Two connectors stand on this part, which joins their like-numbered tails and locates both housings. Take x from the middle and y backwards from the plug's row of tails. Each row has 22 tails at 1.27 mm pitch, from x −15.875 to 1.905 and from 8.255 to 15.875. The plug's tails are 0.45 x 0.25 mm; the receptacle's, at y 4.2, are 0.40 x 0.30 mm. All reach 1.6 mm below the housings' seats, and their ends must show for soldering. Hexagonal pegs, 1.38 mm over the corners and 1.2 mm long, press in at x ±20.3, y 0.3 and x ±19, y 3.35. The surrounding plastic bar runs from y −2.3 to 7.5, with screw holes starting at x ±23.9, and must cover every edge by 0.8 mm. A power line carries 1.5 A. We need 200,000 a year, in a V-0 material.

FR4 meets V-0 and takes plated holes. At 1.0 mm thick it leaves 0.6 mm of each tail showing for the solder wave.

The outline is 44 x 7.6 mm. It leaves 1.0 mm of covering in front, 1.2 mm behind and 1.9 mm to the screw holes, with corners rounded by 0.5 mm.

The larger tail measures 0.51 mm across its diagonal, so 0.7 mm holes let 22 tails enter together and leave room for solder. Between neighbouring holes 0.57 mm of board remains. Like-numbered holes share the same x, so each connection can run straight across.

The four peg holes are 1.3 mm. The pegs' corners are 0.08 mm larger and crush, which should hold both housings still during soldering without clips.

CAD program (FreeCAD, mm):

```python
"""Board. The origin is the middle of its underside, 2.5 mm behind the plug's row of tails; the connectors stand on its top, at z = 1."""

import FreeCAD as App
import Part
from FreeCAD import Vector

PITCH = 1.27
ROW_GAP = 6.35
ROW_L = 20 * PITCH + ROW_GAP
PIN_X = {f"P{15 - i}": -ROW_L / 2 + i * PITCH for i in range(15)} | {f"S{1 + i}": ROW_L / 2 - i * PITCH for i in range(7)}
BOARD_L, BOARD_W, BOARD_T, BOARD_R, TAIL_HOLE, PEG_HOLE = 44, 7.6, 1, 0.5, 0.7, 1.3
POST_SPAN = 38
MAIN = dict(t=0.3, back=1)
PLUG_PEG_SPAN = 40.6
PLUG_PEG_Z = -3.6
TAIL_Z = -3.3
PLUG_Y = -1
REC_Y = 5.65
BOARD_Y = 4.8
REC_ROW, PLUG_ROW = REC_Y + MAIN["back"] - MAIN["t"] / 2 - BOARD_Y, PLUG_Y - TAIL_Z - BOARD_Y
REC_PEGS = [(way * POST_SPAN / 2, REC_Y - BOARD_Y) for way in (-1, 1)]
PLUG_PEGS = [(way * PLUG_PEG_SPAN / 2, PLUG_Y - PLUG_PEG_Z - BOARD_Y) for way in (-1, 1)]


board = Part.makeBox(BOARD_L, BOARD_W, BOARD_T, Vector(-BOARD_L / 2, -BOARD_W / 2, 0))
corners = [e for e in board.Edges if abs(e.tangentAt(e.FirstParameter).z) > 0.99]
board = board.makeFillet(BOARD_R, corners)

holes = [Part.makeCylinder(TAIL_HOLE / 2, BOARD_T, Vector(x, y, 0)) for x in PIN_X.values() for y in (REC_ROW, PLUG_ROW)]
holes += [Part.makeCylinder(PEG_HOLE / 2, BOARD_T, Vector(x, y, 0)) for x, y in REC_PEGS + PLUG_PEGS]

result = board.cut(holes)
Part.show(result)
```
